Hang a 21.5 inch touch display on a robot's column, leaning back 25°, so that one person can lift it on from the front and then secure it from behind. The datum is the centre of the display's VESA 100 x 100 pattern, in the plane where its four M4 spacers end, with y up the leaning face: the column's two square tubes measure 161.4 mm over their outer faces, and each has M5 threads there at y = -8, 91 mm behind the plane, and at y = 69, 55 mm behind it. A 3 mm chest shell lies against the front of the same plane and takes M4 screws at x = ±30, y = ±76, and the display's plugs need a way through 76 x 40 mm at the centre. The screen assembly weighs about 5 kg, and visitors press its middle, 110 mm below the datum, with 50 N. The maker builds 500 a year.

Load has to pass from a leaning face into upright tubes, and a channel does that with two bends. I cut it from 3.04 mm S235, bend it and zinc plate it. Its side flanges are 162.2 mm apart inside, 0.4 mm clear of each tube, and their holes are cut so that the face leans 25°.

Press and weight together turn the bracket by about 15 N m. The screws in each flange are 85 mm apart, so the turning puts about 15 / 0.085 / 2 = 88 N on each of the four. Press and weight also bear on them directly, with about 11 N backward and 18 N downward each, which brings the lower two to about 100 N. That is light for M5.

The two lower VESA points are keyholes. Shouldered screws enter at 9.5 mm and drop 7.5 mm into slots 5.8 mm wide, so the display hangs by itself while the two upper screws go in from behind.

A 96 x 70 mm window passes the plugs. The face runs on below the flanges as a tab, which carries the lower pair of clinch nuts for the chest shell.

CAD program (CadQuery, mm):

```python
"""Screen bracket. The origin is the middle of the glass's front, with y up the face and z out of it; the brief's datum lies at (0, 110, -47)."""

import cadquery as cq

WALL = 3  # formed and large moulded shells
CLEAR = {3: 3.4, 4: 4.5, 5: 5.5, 6: 6.6, 8: 9}  # ISO 273 medium clearance holes
SHEET = 3.04
CHEST_GAP = 44
SCREEN_TILT = 25
SCREEN = cq.Location((0, -168, 1016), (1, 0, 0), 90 - SCREEN_TILT)
VESA_Y, VESA = 110, 100  # VESA 100 x 100, M4
VESA_SCREWS = [(s * VESA / 2, VESA_Y + t * VESA / 2) for s in (1, -1) for t in (1, -1)]
SCREEN_SCREWS, HANGERS = VESA_SCREWS[::2], VESA_SCREWS[1::2]
HANGER_D = 5.5
HANGER_DROP = 7.5
CHEST_SCREWS = [(s * 30, VESA_Y + t * 76) for s in (1, -1) for t in (1, -1)]
PLUG_WINDOW = (76, 40)
CLINCH = {3: 4.2, 4: 5.4, 5: 6.4}
TUBE = 25.4
TUBE_X = 68
BRACKET_SCREWS, BRACKET_PLAY = (1050, 1135), 0.4
BRACKET_X = TUBE_X + TUBE / 2 + BRACKET_PLAY

x, web = BRACKET_X, -CHEST_GAP - WALL - SHEET
top = web + SHEET

# The bent channel: its side outline, rounded outside and hollowed to the sheet
inside = (
    cq.Workplane(origin=(0, 64, -160))
    .box(2 * x, 196 - 64, web + 160, centered=(True, False, False))
    .edges("|Y and >Z")
    .fillet(SHEET)
)
part = (
    cq.Workplane("YZ")
    .polyline([(64, top), (64, -110), (86, -152), (104, -152), (196, -109), (196, top)])
    .close()
    .extrude(x + SHEET, both=True)
    .edges("|Y and >Z")
    .fillet(2 * SHEET)
    .cut(inside)
)

# The tongue below the channel
tongue = (
    cq.Workplane(origin=(0, 0, web))
    .polyline([(42, 24), (64, 50), (64, 64), (-64, 64), (-64, 50), (-42, 24)])
    .close()
    .extrude(SHEET)
)
part = part.union(tongue)

# The plug window
window = (
    cq.Workplane(origin=(0, VESA_Y, web))
    .rect(PLUG_WINDOW[0] + 20, PLUG_WINDOW[1] + 30)
    .extrude(SHEET)
    .edges("|Z")
    .fillet(10)
)
part = part.cut(window)

# Keyholes for the hangers, then the screen and chest screws
part = (
    part.copyWorkplane(cq.Workplane(origin=(0, 0, web)))
    .pushPoints([(u, v + HANGER_DROP) for u, v in HANGERS])
    .circle(HANGER_D / 2 + 2)
    .cutBlind(SHEET)
    .pushPoints([(u, v + HANGER_DROP / 2) for u, v in HANGERS])
    .slot2D(HANGER_DROP + HANGER_D, HANGER_D + 0.3, 90)
    .cutBlind(SHEET)
    .pushPoints(SCREEN_SCREWS)
    .circle(CLEAR[4] / 2)
    .cutBlind(SHEET)
    .pushPoints(CHEST_SCREWS)
    .circle(CLINCH[4] / 2)
    .cutBlind(SHEET)
)

# Bracket screws, across both flanges
bracket_spots = [(SCREEN.inverse * cq.Location((0, 0, z))).toTuple()[0][1:] for z in BRACKET_SCREWS]
bracket_holes = (
    cq.Workplane("YZ")
    .pushPoints(bracket_spots)
    .circle(CLEAR[5] / 2)
    .extrude(100, both=True)
)

result = part.cut(bracket_holes)
```
